Background: a heated plate sits in an open metal tray, and the tray's two long walls need insulating on the inside. One design should serve both walls, so 3,000 are needed a year.
- Each wall is 182 mm long and 64 high inside. The tray's floor is already covered with an 8 mm layer.
- The plate's edge is 9 mm from the wall and reaches 130 °C.
- Cable grommets come through the walls 14 mm above the bare floor and are 11.4 mm across inside. The front wall has two, 37.5 mm either side of the middle; the rear wall has one, at the same distance.
- Nothing may stand above the tray's edge.
- It must stay in place with no screws.

The gap to the plate is 9 mm, so an 8 mm felt fills it and leaves 1 mm for fitting. I choose glass-fibre needle felt with an adhesive back: it takes far more than 130 °C and needs no fixings. It is die cut as a flat strip.

The strip is 182 mm long and 56 high. Standing on the floor's layer, it ends level with the tray's edge.

Two notches, 13 mm wide and 13 high, open from the lower edge at 37.5 mm either side of the middle. They clear the grommets by 0.8 mm at the sides and 1.3 on top. Open notches let the strip be pressed on after the grommets are in. They are symmetrical, so the same strip turned round fits the rear wall; one notch there stays empty, a small loss of insulation.

The model, in OpenSCAD:

```openscad
// End lagging, lying flat. y points up the wall; y = 0 is half way up the strip, 36 above the tray's bare floor.

$fn = 96;

SIDES = [-1, 1];
BLOCK = [75, 95, 50];
CHASSIS = [182, 138];
CHASSIS_H = 64;
HEATER_X = BLOCK[0] / 2;
LAGGING_T = 8;
LEAD_NOTCH = 13;
LAGGING_H = CHASSIS_H - LAGGING_T;

module strip() {  // notched for the grommets
    linear_extrude(LAGGING_T)
        difference() {
            square([CHASSIS[0], LAGGING_H], center = true);
            for (s = SIDES)
                translate([s * HEATER_X, -LAGGING_H / 2])
                    square([LEAD_NOTCH, 2 * LEAD_NOTCH], center = true);
        }
}

strip();
```
